Design the shaft of a 3,000 rpm servo motor. Datum is the machine's mounting plane, distances rearward.

- Drive end, forward: 24 k6 × 50 mm, key 8 × 7 × 40, M8 centre thread. Hubs stop on a square shoulder at the datum.
- Seal lip, 30 bore, between 3 and 10.
- Bearing 30 × 62 × 16 from 13 to 29, circlip 30 × 1.5 ahead of it.
- Rotor core, bore 30, from 55 to 141, with a tongue 5.9 wide reaching in to radius 13.4. A 5 mm balancing ring lies at each end.
- Bearing 20 × 47 × 14 from 158 to 172, circlip 20 × 1.2 behind it.
- Resolver rotor, bore 12, from 182 to 204, held by a lock washer and M10 × 1 nut. A cover stands at 217.

Loads: 650 N radial at the middle of the drive end, 180 N axial, 31.5 N m peak. Oil may reach the seal. 1,000 per year.

C45 can be turned, and hardened just where the seal runs. The seal land is induction hardened, and all seats are ground between centres.

One 36 mm collar, from 29 to 50 mm, stops the front bearing on one side and the balancing ring and core on the other. Every step falls away from it, so each piece slides on from its own end. The core seat is 30.04 mm, for a shrink fit, and a 6 mm keyway open to the rear takes the tongue.

A 23.4 mm undercut lets the hub sit square on the shoulder. The weakest place is the keyway, taken as 20 mm round. At its inner end bending is 650 × 20 / 785 = 17 MPa, and peak torsion is 20 MPa; together they give about 39 MPa, before notch effects.

Behind the core the shaft steps down to 26, 20, 16 and 12 mm. The thread ends at 213 mm, 4 mm short of the cover.

The model, in CadQuery:

```python
"""Shaft."""

import math
import cadquery as cq

EDGE = 0.3  # break on outside edges
LEAD = 0.5  # lead-in of the seats
PITCH = {2.5: 0.45, 3: 0.5, 4: 0.7, 5: 0.8, 8: 1.25}
FRONT_BEARING = (30, 62, 16)  # 6206
FRONT_BEARING_AT = 13
REAR_BEARING = (20, 47, 14)  # 6204
REAR_BEARING_AT = 158
SHEET, SHEETS, STACK_AT = 0.5, 172, 55
CORE_BORE = 30
CORE_GRIP = 0.04
PLATE_T = 5
END_D, END_L = 24, 50  # IEC 60072 shaft end, k6, from a square shoulder in the plane of the mounting face
END_RELIEF_D, END_RELIEF_L, SEAL_LEAD = 23.4, 2, 1.5  # the undercut at that shoulder, and the length of the seal's lead-in behind it
END_TAP, END_CENTRE, TAIL_CENTRE = (8, 19, 25), 11, 4  # DIN 332 centre thread, and the mouths of the 60 degree centres
KEY_B = 8
KEY_L = 40
KEY_DEEP = 4
KEY_GRIP = 0.03
KEYWAY_B = KEY_B - KEY_GRIP
CORE_KEYWAY_B, CORE_KEYWAY_R = 6, 13.2  # for the rotor sheets' tongues: width, radius of its floor
JOURNAL_GRIP = 0.01  # k5
COLLAR_D, REAR_SHOULDER_D, TAIL_SHOULDER_D = 36, 26, 16
FRONT_CLIP = (28.6, 1.5, 5, 3.5, 4.2)  # DIN 471: groove, thickness, lug, back, gap
REAR_CLIP = (19, 1.2, 4, 2.6, 3.6)
CLIP_PLAY = 0.1
TAIL_D, TAIL_PLAY = 12, 0.02
NUT_D = 10
NUT_THREAD_L = 9
RELIEF_D = 8.4
RELIEF_L = 2
RESOLVER_AT, RESOLVER_L = 182, 22
STACK_L = SHEET * SHEETS
STACK_END_AT = STACK_AT + STACK_L
CLAMP_AT = FRONT_BEARING_AT + FRONT_BEARING[2]
WAVE_AT = REAR_BEARING_AT + REAR_BEARING[2]
NUT_AT = RESOLVER_AT + RESOLVER_L
TAIL_END_AT = NUT_AT + NUT_THREAD_L


def half_section(points):
    """Half section of a turned piece, from (diameter, z)."""
    return cq.Workplane("XZ").polyline([(d / 2, z) for d, z in points]).close()


def tapped(size):
    """What a drill and a tap take out, from z = 0 down."""
    d, thread, drilled = size
    drill = cq.Workplane("XY").circle((d - PITCH[d]) / 2).extrude(-drilled)
    return cq.Workplane("XY").circle(d / 2).extrude(-thread).union(drill)


FRONT_JOURNAL_D, REAR_JOURNAL_D = FRONT_BEARING[0] + JOURNAL_GRIP, REAR_BEARING[0] + JOURNAL_GRIP
CORE_SEAT_D = CORE_BORE + CORE_GRIP
COLLAR_AT = STACK_AT - PLATE_T
CORE_KEYWAY = (STACK_AT - 1, STACK_END_AT + PLATE_T + 3)  # the middles of its ends; the rear one is open
SHAFT_FRONT = [  # from the drive end to the collar
    (END_D - 2, -END_L), (END_D, 1 - END_L), (END_D, 0), (FRONT_BEARING[0] - 2 * LEAD, 0), (FRONT_JOURNAL_D, SEAL_LEAD), (FRONT_JOURNAL_D, CLAMP_AT),
    (COLLAR_D - 2 * EDGE, CLAMP_AT), (COLLAR_D, CLAMP_AT + EDGE)]
SHAFT_REAR = [  # from the tail to the collar
    (NUT_D - 1.4, TAIL_END_AT), (NUT_D, TAIL_END_AT - 0.7), (NUT_D, NUT_AT - RELIEF_L),
    (TAIL_D - 2 * EDGE, NUT_AT - RELIEF_L), (TAIL_D - TAIL_PLAY, NUT_AT - RELIEF_L - EDGE), (TAIL_D - TAIL_PLAY, RESOLVER_AT),
    (TAIL_SHOULDER_D - 2 * EDGE, RESOLVER_AT), (TAIL_SHOULDER_D, RESOLVER_AT - EDGE), (TAIL_SHOULDER_D, WAVE_AT + 4.5),
    (REAR_BEARING[0] - 2 * LEAD, WAVE_AT + 4.5), (REAR_JOURNAL_D, WAVE_AT + 3.5), (REAR_JOURNAL_D, REAR_BEARING_AT),
    (REAR_SHOULDER_D - 2 * EDGE, REAR_BEARING_AT), (REAR_SHOULDER_D, REAR_BEARING_AT - EDGE), (REAR_SHOULDER_D, STACK_END_AT + PLATE_T + 2),
    (CORE_BORE - 2 * LEAD, STACK_END_AT + PLATE_T + 2), (CORE_SEAT_D, STACK_END_AT + PLATE_T + LEAD), (CORE_SEAT_D, COLLAR_AT),
    (COLLAR_D - 2 * EDGE, COLLAR_AT), (COLLAR_D, COLLAR_AT - EDGE)]
SHAFT_GROOVES = [  # floor, start, width
    (FRONT_CLIP[0], FRONT_BEARING_AT - FRONT_CLIP[1] - CLIP_PLAY, FRONT_CLIP[1] + CLIP_PLAY), (REAR_CLIP[0], WAVE_AT, REAR_CLIP[1] + CLIP_PLAY),
    (RELIEF_D, NUT_AT - RELIEF_L, RELIEF_L), (END_RELIEF_D, -END_RELIEF_L, END_RELIEF_L)]

cone = math.sqrt(3) / 2
shaft = half_section([
    (0, cone * END_CENTRE - END_L), (END_CENTRE, -END_L), *SHAFT_FRONT,
    *SHAFT_REAR[::-1], (TAIL_CENTRE, TAIL_END_AT), (0, TAIL_END_AT - cone * TAIL_CENTRE),
]).revolve(360, (0, 0, 0), (0, 1, 0))
for floor, start, width in SHAFT_GROOVES:
    groove = half_section([(floor, start), (COLLAR_D, start), (COLLAR_D, start + width), (floor, start + width)])
    shaft = shaft.cut(groove.revolve(360, (0, 0, 0), (0, 1, 0)))

keyway = (
    cq.Workplane(cq.Plane(origin=(0, END_D / 2, -END_L / 2), xDir=(0, 0, 1), normal=(0, 1, 0)))
    .slot2D(KEY_L, KEYWAY_B)
    .extrude(-KEY_DEEP)
)
core_keyway = (
    cq.Workplane(cq.Plane(origin=(0, CORE_KEYWAY_R, sum(CORE_KEYWAY) / 2), xDir=(0, 0, 1), normal=(0, 1, 0)))
    .slot2D(CORE_KEYWAY[1] - CORE_KEYWAY[0] + CORE_KEYWAY_B, CORE_KEYWAY_B)
    .extrude(KEY_DEEP)
)
end_tap = tapped(END_TAP).rotate((0, 0, 0), (1, 0, 0), 180).translate((0, 0, -END_L))

result = shaft.cut(keyway).cut(core_keyway).cut(end_tap)
```
